Three of these hold the two round plates of an aerator's head apart, and the mooring lines are tied to them. That makes 300 a year.

Datum: top of the lower plate, z = 0.

- The lower plate is 3 mm thick, with a 4.5 mm hole under each.
- The upper plate's underside is at z = 43. It is 3 mm thick and must be located sideways by your part.
- On it lies the brim of a plastic dome, 1.5 mm thick here, over a soft seal. A rubber washer, 6 mm bore, 10 mm outside and 3 mm thick, holds the brim down and should end up squeezed to 2.3 mm, however hard the farmer tightens. The screw over it is an M4 × 10 with a 9.4 mm flanged head.
- A line is tied 19 mm up and may snatch with 30 N.

The dome comes off for service; the plates stay. Splash and sun, 0 to 45 °C.

The lines ask little: 30 N × 19 mm over about 96 mm³, for a 10 mm bar with an M4 hole, is 6 MPa. Aluminium 6061 turned from 10 mm bar is ample. It is painted white.

The dome's screw decides the top. A 6.5 mm spigot rises from the shoulder at z = 43 through plate, brim and washer, and ends at z = 49.8. That is 3 + 1.5 + 2.3 mm above the shoulder. The screw tightens on the spigot's end, so the washer's squeeze is set by length and not by torque. At 1 N m, on anti-seize paste, an M4 screw pulls about 1,670 N. On the 16 mm² of the end that is 104 MPa, which the alloy stands.

The same spigot locates the plate, and the 6 mm washer grips it. Both ends are tapped M4, 12 mm deep below and 13 mm above, so the dome can be opened without loosening the lower screw. The post is round and would turn with a tight dome screw, so the lower screw is set in thread lock and the upper one goes in on the paste.

The part in CadQuery (millimetres):

```python
"""Post. The dome screw is tightened on the spigot's end, so that the brim bears only the rubber washer and the O-ring."""

import cadquery as cq

PLATE_T = 3
EDGE = 0.4
POST_D = 10
POST_L = 43
POST_THREAD = 12
POST_DRILL = 15
TOP_THREAD = 13
TOP_DRILL = 16
BRIM_SEAT_T = 1.5
RUBBER_WASHER_FITTED = 2.3  # 75 N against the O-ring's 20; it still presses with the stack 0.5 out
SPIGOT_D = 6.5
SPIGOT_EDGE = 0.1
SPIGOT_L = PLATE_T + BRIM_SEAT_T + RUBBER_WASHER_FITTED
TAP_DRILL = {4: 3.3, 6: 5}


def tapped_hole(size, thread, drill, mouth, way):
    """Blind tapped hole with its countersink and drill point; way is 1 if it runs upward."""
    core = TAP_DRILL[size] / 2
    steps = [(0, 0), (size / 2 + 0.2, 0), (size / 2, 0.2), (size / 2, thread), (core, thread), (core, drill), (0, drill + 0.6 * core)]
    points = [(r, mouth + way * depth) for r, depth in steps]
    return cq.Workplane("XZ").polyline(points).close().revolve(360, (0, 0), (0, 1))


top = POST_L + SPIGOT_L
post = (
    cq.Workplane("XY")
    .circle(POST_D / 2)
    .extrude(POST_L)
    .edges("%CIRCLE")
    .chamfer(EDGE)
)
spigot = (
    cq.Workplane("XY")
    .circle(SPIGOT_D / 2)
    .extrude(top)
    .faces(">Z")
    .edges()
    .chamfer(SPIGOT_EDGE)
)

result = (
    post.union(spigot)
    .cut(tapped_hole(4, POST_THREAD, POST_DRILL, 0, 1))
    .cut(tapped_hole(4, TOP_THREAD, TOP_DRILL, top, -1))
)
```
